We need the part that carries the shoulder motor of a robot arm on its housing and closes the gear room behind it. Take the motor's face as datum, on the motor's axis.

The housing has a 160 mm bore, an O-ring round the bore's mouth, and twelve M8 threads on a 184 mm circle, the first at 15°. The seat lies in a recess 206 mm across. The motor's face must stand 14 mm outside the seat so that its gear reaches the reducer. The motor has a 110 mm pilot, 5 mm high, an O-ring in its face round the pilot, and four holes for M8 x 25 screws on a 145 mm circle at 0, 90, 180 and 270°. Its flange is 14 mm thick, with flats 65 mm from the axis at 45°.

The motor weighs 14 kg and reacts with up to 30 N m. The room is full of grease, which must stay in, and must be refillable from the motor's side through an M6 plug. 60 a year.

The part joins a 110 mm pilot to a 160 mm bore on one axis, so it is a turned disc of aluminium 6061-T6, drilled and painted.

The rim is 204 mm across, inside the 206 mm recess, and 14 mm thick, which puts the motor's face where it is asked for. A spigot of 159.88 mm goes 5 mm into the bore. It centres the disc and also thickens it to 19 mm under the motor's screws. Their drilled holes end about 17 mm deep, so they stay blind and no grease creeps up the threads. In a plain 14 mm disc they would break through.

The motor's pilot sits in a 110 mm recess, 6 mm deep, above a 90 mm opening for the gear. Twelve 9 mm holes take the housing's screws. The M6 grease port goes right through at 45°, 72 mm from the axis, where the plug's 10 mm head clears the motor's flat by 2 mm.

The part in FreeCAD (millimetres):

```python
"""Motor flange. The motor's face is z = 0, with the motor toward +z; the housing's seat is z = -14."""

import math
import FreeCAD as App
import Part
from FreeCAD import Vector

PITCH = {6: 1, 8: 1.25}
CLEARANCE = {8: 9}
LEAD_IN = 0.5
WIDE_PLAY = 0.12
DRILL_POINT = 140


def polar(radius, angle):
    return Vector(radius * math.cos(math.radians(angle)), radius * math.sin(math.radians(angle)), 0)


def circle_of(across, angles):
    return [polar(across / 2, a) for a in angles]


def spaced(count, first=0):
    return [first + 360 * k / count for k in range(count)]


def spun(section):
    """Revolves a section of (radius, level) points."""
    places = [Vector(r, 0, level) for r, level in section]
    face = Part.Face(Part.makePolygon(places + places[:1]))
    return face.revolve(Vector(0, 0, 0), Vector(0, 0, 1), 360)


def pilot_hole(size, depth):
    """Diameter and depth of the drill that opens a hole."""
    return round(size - PITCH[size] + 0.01, 1), depth + 2 * PITCH[size]


def tap(size, depth):
    """A tapped hole, with its mouth at the origin and its way along +z."""
    d, deep = pilot_hole(size, depth)
    tip = deep + d / 2 / math.tan(math.radians(DRILL_POINT / 2))
    return spun([(0, 0), (size / 2, 0), (size / 2, -depth), (d / 2, -depth), (d / 2, -deep), (0, -tip)])


MOTOR_PLATE = 14
MOTOR_PILOT = 110
MOTOR_BOLT_CIRCLE = 145
MOTOR_BOLT = 8
MOTOR_BOLT_LENGTH = 25

MOTOR_FLANGE_THICK = 14
SPIGOT = 5
SHOULDER_BORE = 160
FLANGE_BOLTS = circle_of(184, spaced(12, 15))
MOTOR_BOLTS = circle_of(MOTOR_BOLT_CIRCLE, spaced(4, 90))
GREASE_PLUG = 6
GREASE_PLUG_AT = polar(72, 45)

# (radius, z) along the outside and the bore, with a lead-in on each edge that stands out
start = -MOTOR_FLANGE_THICK - SPIGOT
spigot_r = (SHOULDER_BORE - WIDE_PLAY) / 2
rim_r = 204 / 2
bore_r = 90 / 2
pilot_r = MOTOR_PILOT / 2
outside = [
    (spigot_r - LEAD_IN, start),
    (spigot_r, start + LEAD_IN),
    (spigot_r, -MOTOR_FLANGE_THICK),
    (rim_r - LEAD_IN, -MOTOR_FLANGE_THICK),
    (rim_r, -MOTOR_FLANGE_THICK + LEAD_IN),
    (rim_r, -LEAD_IN),
    (rim_r - LEAD_IN, 0),
]
inside = [
    (bore_r + LEAD_IN, start),
    (bore_r, start + LEAD_IN),
    (bore_r, -6 - LEAD_IN),
    (bore_r + LEAD_IN, -6),
    (pilot_r, -6),
    (pilot_r, -LEAD_IN),
    (pilot_r + LEAD_IN, 0),
]
flange = spun(outside + inside[::-1])

# Clearance holes for the screws
drill_depth = MOTOR_FLANGE_THICK + 1
cuts = [Part.makeCylinder(CLEARANCE[8] / 2, drill_depth, p - Vector(0, 0, drill_depth)) for p in FLANGE_BOLTS]

# Tapped holes for the screws: blind, or through a wall of that thickness
motor_tap = tap(MOTOR_BOLT, MOTOR_BOLT_LENGTH - MOTOR_PLATE + 2 * PITCH[MOTOR_BOLT])
cuts += [motor_tap.translated(p) for p in MOTOR_BOLTS]
grease_tap = tap(GREASE_PLUG, MOTOR_FLANGE_THICK + SPIGOT + 2 * PITCH[GREASE_PLUG] + 0.5)
cuts.append(grease_tap.translated(GREASE_PLUG_AT))

result = flange.cut(cuts)
Part.show(result)
```
